- Needed: 100,000 a year, one for each robotic mower.
- It spreads the light of 48 LEDs into an even glowing line round the height dial, visible from the side.
- Datum: the deck under it, z up, radii from the dial's axis. The deck's edge is at radius 94 mm.
- The LEDs sit on a board that lies on the deck and ends at radius 88.
- Above is a hollow cover. Its rim has its underside at z = 4 and runs from radius 91.1 to 93.5; behind the rim there is free height of at least 5 mm.
- The cover is screwed down elsewhere. No screw can pass through the lit zone.
- Outdoors: rain, sun, garden knocks.

With no room for screws, the ring has to be trapped. Its body fills the 4 mm between deck and cover rim, and the rim clamps it all round. A lip 3 mm high and 1.5 mm thick stands up inside the rim with 0.2 mm of play, so the ring can't slide sideways.

Diffusing polycarbonate suits both tasks: it scatters the light and survives knocks. It must be a UV-stabilised grade, as plain polycarbonate yellows and turns brittle in the sun. The light crosses up to 5.7 mm of it on its way out, which helps to blur 48 points into a line.

The outer face stands 0.8 mm proud of the deck's edge and 1.3 mm proud of the rim, with a bevel at the top, so the line shows from the side and a little from above. The inner face clears the lamp board by about 1 mm. It is injection moulded, and its faces lean slightly to leave the mould.

CAD program (CadQuery, mm):

```python
"""Light ring. A diffuser, trapped between deck and cover; its lip centres it in the cover's rim. The deck lies at z = 255.5 here, not at 0."""

import cadquery as cq

DIAL_R = 94
DRUM_Z = 255.5
RING_Z = 259.5

# Half the section, from points (r, z)
half_section = [
    (DIAL_R - 4.6, DRUM_Z),
    (DIAL_R, DRUM_Z),
    (DIAL_R + 0.8, DRUM_Z + 1),
    (DIAL_R + 0.75, RING_Z - 0.8),
    (DIAL_R - 0.3, RING_Z),
    (DIAL_R - 3.1, RING_Z),
    (DIAL_R - 3.3, RING_Z + 3),
    (DIAL_R - 4.8, RING_Z + 3),
    (DIAL_R - 4.9, DRUM_Z + 1),
]

light = cq.Workplane("XZ").polyline(half_section).close().revolve(360, (0, 0, 0), (0, 1, 0))

result = light
```
